Between two wheels of a robotic mower, the open side must be screened to keep feet and hands from the blade, while grass still passes. Measure x along the side and y outward from the mower's centre, z from the ground.

- No gap within the screen may be wider than 12 mm; up to 35 mm may stay open beside each wheel's sweep. The lower edge stands 35 to 50 mm above the ground.
- It hangs from a flat deck, underside z 198, which has pilot holes for 3.5 mm screws at y 227, x = ±9.25, ±46.25 and ±64.75.
- The wheels sweep 73 mm round vertical axes at (±174.7, 174.7).
- The blade's housing reaches 160 mm from the centre. Charging studs stand outside y 236.
- A root pushes the lower edge inward with 167 N.
- Wet grass, stones, sun. Needed: 4,000 a year.

The guard is a comb: nine upright bars at 18.5 mm pitch, 8 mm wide, which leaves 10.5 mm gaps. PP-GF30 is stiff and takes up hardly any water.

The bars slope inward all the way down, from y 222 at the deck to y 177 at z 42. They clear wheels and blade housing, and the mould opens straight up and down without slides. A rail ties the toes, so a root at the lower edge doesn't load one bar alone.

The root's push makes 167 x 156 = 26 N m at the deck. Each bar is a T there, with a rib 24 mm deep behind it, and sees about 7 MPa if the rail shares the load evenly. The rib tapers to 1 mm at the toe, where there is little bending. The rib tops also bear on the deck 29 mm inboard of the screws, so the six screws share 900 N, about 150 N each under an even push.

The root may also meet a single bar near an end, and this sets the sizes. A 3 mm rail bends too easily to spread the push: with ribs 14 mm deep, an end bar would keep about 60% of it, 100 N, and its section modulus at the deck would be 128 mm³, so it would see 100 x 156 / 128 = 120 MPa. PP-GF30 breaks at about 80 MPa. So the ribs are 24 mm deep at the deck and 12 mm at the knee (z 83), and 5 mm thick where they meet the bars. The rail is 6 mm thick up to 6 mm above the toe, and tapers to 0.5 mm at 18 mm, so that its face keeps its draft. An end bar then sees about 35 MPa and the rail about 40 MPa.

With the root at one end, the outermost screw takes most of the 900 N. The end bar then pulls about 500 N on the strip under the deck, 6 mm outside that screw's head. A 3 mm strip would see 500 x 6 / (11 x 3² / 6) = 180 MPa and break. The strip is 6 mm thick, which brings this to about 45 MPa, and the screws are 3.5 x 16 mm, to reach 10 mm into the deck.

The part in CadQuery (millimetres):

```python
"""Side guard."""

import math
import cadquery as cq

WALL = 3
DECK_Z = 198
COMB = [(222, DECK_Z), (197.5, 83), (177, 42)]
COMB_BARS, COMB_PITCH, COMB_BAR_W = 9, 18.5, 8
COMB_RIB, COMB_RIB_W = (24, 12, 1), 5  # depth behind each bar at head, knee and toe, and thickness where it meets the bar
COMB_STRIP_T = 6  # the strip under the deck, which the screws hold
COMB_SCREWS = [(s * gap * COMB_PITCH, 227) for gap in (0.5, 2.5, 3.5) for s in (-1, 1)]


def slope(degrees):
    return math.tan(math.radians(degrees))


def comb_section(x, y, z, w0, w1, depth):
    return cq.Wire.makePolygon(
        [
            cq.Vector(x - w0 / 2, y, z),
            cq.Vector(x + w0 / 2, y, z),
            cq.Vector(x + w1 / 2, y + depth, z),
            cq.Vector(x - w1 / 2, y + depth, z),
        ],
        close=True,
    )


COMB_RAIL, COMB_RAIL_T = (6, 18), 6  # heights above the toe where its taper starts and ends, and its thickness below that


def comb_back(up):
    """(y, z) of the bars' backs, so far above the toe."""
    (knee_y, knee_z), (toe_y, toe_z) = COMB[1:]
    return toe_y + up * (knee_y - toe_y) / (knee_z - toe_z), toe_z + up


def make_side_guard():
    (head_y, head_z), (knee_y, knee_z) = COMB[:2]
    span = (COMB_BARS - 1) * COMB_PITCH + COMB_BAR_W

    face = cq.Solid.makeLoft([comb_section(0, y, z, COMB_BAR_W, COMB_BAR_W - 1.2, WALL) for y, z in COMB], True)
    rib = cq.Solid.makeLoft(
        [comb_section(0, y, z, COMB_RIB_W, COMB_RIB_W - deep * slope(6), -deep) for (y, z), deep in zip(COMB, COMB_RIB)],
        True,
    )
    bar = cq.Workplane(obj=face).union(cq.Workplane(obj=rib)).val()
    bars = (
        cq.Workplane("XY")
        .rarray(COMB_PITCH, 1, COMB_BARS, 1)
        .eachpoint(lambda loc: bar.moved(loc))
        .combine()
    )

    # A rail ties the toes, stiff enough to spread a root's push on one bar
    rail = cq.Solid.makeLoft(
        [
            comb_section(0, *comb_back(up), span + 2, span + 2 - 0.4 * deep, deep)
            for up, deep in ((0, COMB_RAIL_T), (COMB_RAIL[0], COMB_RAIL_T), (COMB_RAIL[1], 0.5))
        ],
        True,
    )
    strip_y = head_y - COMB_STRIP_T * (head_y - knee_y) / (head_z - knee_z)
    strip = cq.Solid.makeLoft(
        [
            comb_section(0, y, z, span + w, span + w, 233 - y)
            for y, z, w in ((head_y, head_z, 2.2), (strip_y, head_z - COMB_STRIP_T, 2))
        ],
        True,
    )
    screws = (
        cq.Workplane("XY", origin=(0, 0, head_z))
        .pushPoints(COMB_SCREWS)
        .circle(4 / 2)
        .extrude(-COMB_STRIP_T)
    )
    return bars.union(cq.Workplane(obj=rail)).union(cq.Workplane(obj=strip)).cut(screws)


result = make_side_guard()
```
